- Fastest wheel of a servo's gear train; it reverses with every steering correction, so it should be light.
- Need: 3,000 a year, one per servo.
- Heights from the fixed roof under it; a shim takes up the first 0.2.
- Driven by a hardened steel pinion: 8 teeth, module 0.3, 20 degrees, shift +0.3, from 0.1 to 1.9, centre distance 4.2, ratio 2.5 to 1.
- Sits on the end of another pinion, whose 10 teeth (module 0.3, 20 degrees, shift +0.4) are cut down to 3.2 mm outside diameter, and must turn with it. That pinion's full teeth start at 1.8.
- Tooth load up to 20 N, torque up to 60 mN m, 13,400 rpm, greased.

With only 20 N on the teeth, strength leaves room to save weight. Over a 1.6 mm face at module 0.3, with a form factor near 0.24 for the thinned tooth, bending is about 170 MPa, a third of the 500 MPa at which 7075-T6 yields. In steady running the load is some 5 N, or about 43 MPa, well inside the 160 MPa or so that the alloy stands in long reversed bending. The peak is just above that, but the motor can hold it only for seconds before it overheats. The wheel weighs about 0.08 g, against 0.22 g in steel.

Bare aluminium wears against the hardened pinion, so the mesh runs in grease. Each tooth is thinned by 0.05 mm, which also leaves room for a hard anodised coat.

The ratio gives 20 teeth, with a shift of -0.3 to match the pinion. The centre is a broached socket that follows the ten stub teeth. It is 0.015 mm tight on their outside diameter, which centres the wheel, and 0.008 mm clear of each flank. It ends at the base circle, above the root fillets that a hob leaves. Some 0.9 mm of rim remains between socket and tooth roots. The top of the teeth has a 0.12 mm chamfer.

The part in CadQuery (millimetres):

```python
"""First wheel. Heights count from the underside of the servo; the roof under the wheel, the brief's zero, is at TOWER_Z."""

import cadquery as cq
from math import acos, cos, degrees, pi, radians, sin, tan

TOWER_Z = 24.2


class Gear:
    """Involute spur teeth; bottom and top are their heights in the servo; topping blunts the tips, in modules; backlash comes off each tooth."""

    def __init__(self, module, teeth, shift, bottom, top, topping=0, backlash=0.01):
        self.module = module
        self.teeth = teeth
        self.shift = shift
        self.bottom = bottom
        self.top = top
        self.topping = topping
        self.backlash = backlash

    @property
    def tip_d(self):
        return self.module * (self.teeth + 2 + 2 * (self.shift - self.topping))

    @property
    def root_d(self):
        return self.module * (self.teeth - 2.5 + 2 * self.shift)

    @property
    def base_d(self):
        return self.module * self.teeth * cos(radians(PRESSURE_ANGLE))

    @property
    def face(self):
        return self.top - self.bottom


PRESSURE_ANGLE = 20
SHIFT = 0.4
FIRST_SHIFT = 0.3
TOPPING = 0.05
SHIM_T = 0.2
WHEEL_1 = Gear(0.3, 20, -FIRST_SHIFT, TOWER_Z + SHIM_T, 26, backlash=0.05)
PINION_1 = Gear(0.3, 10, SHIFT, WHEEL_1.top, 27.7, TOPPING)
TIP_CHAMFER = 0.12
STUB_1_D = 3.2
STUB_PRESS, STUB_FLANK_PLAY = 0.015, 0.008  # tight on the stub's ground outside, just clear of each flank


def polar(radius, angle):
    return radius * cos(radians(angle)), radius * sin(radians(angle))


def half_tooth(gear, radius):
    """Half the angle that a tooth takes up at that radius."""
    angle = radians(PRESSURE_ANGLE)
    roll = acos(min(1, gear.base_d / 2 / radius))
    at_pitch = (pi / 2 + 2 * gear.shift * tan(angle) - gear.backlash / gear.module) / gear.teeth
    return degrees(at_pitch + tan(angle) - angle - tan(roll) + roll)


def teeth(gear):
    """The gear's outline, with a tooth on +x."""
    tip, root, pitch = gear.tip_d / 2, gear.root_d / 2, 360 / gear.teeth
    base = max(root, gear.base_d / 2)
    middle = base + 0.4 * (tip - base)

    def on(radius, side, tooth):
        return polar(radius, tooth * pitch + side * half_tooth(gear, radius))

    outline = cq.Workplane("XY", origin=(0, 0, gear.bottom)).moveTo(*on(root, -1, 0))
    for k in range(gear.teeth):
        if base > root:
            outline = outline.lineTo(*on(base, -1, k))
        outline = (
            outline.threePointArc(on(middle, -1, k), on(tip, -1, k))
            .threePointArc(on(tip, 0, k), on(tip, 1, k))
            .threePointArc(on(middle, 1, k), on(base, 1, k))
        )
        if base > root:
            outline = outline.lineTo(*on(root, 1, k))
        outline = outline.threePointArc(polar(root, (k + 0.5) * pitch), on(root, -1, k + 1))
    return outline.close()


def stub_socket(pinion, stub_d):
    """Corners of the broached hole that takes a pinion's stub teeth. It follows their flanks, and ends at the base circle, above the hob's root fillets."""
    inner, outer = pinion.base_d / 2, (stub_d - STUB_PRESS) / 2
    flank = [(r, half_tooth(pinion, r) + degrees(STUB_FLANK_PLAY / r)) for r in (inner, inner + 0.4 * (outer - inner), outer)]
    tooth = [*[(r, -half) for r, half in flank], (outer, 0), *flank[::-1]]
    return [polar(radius, k * 360 / pinion.teeth + angle) for k in range(pinion.teeth) for radius, angle in tooth]


def rim_chamfer(d, z, size):
    """The ring that a turned chamfer takes off the top of a toothed rim."""
    corners = [(d / 2 - size, z), (d / 2 + size, z - 2 * size), (d / 2 + size, z)]
    return cq.Workplane("XZ").polyline(corners).close().revolve(360, (0, 0, 0), (0, 1, 0))


wheel = WHEEL_1
pinion = PINION_1
stub_d = STUB_1_D

result = (
    teeth(wheel)
    .polyline(stub_socket(pinion, stub_d))
    .close()
    .extrude(wheel.face)
    .cut(rim_chamfer(wheel.tip_d, wheel.top, TIP_CHAMFER))
)
```
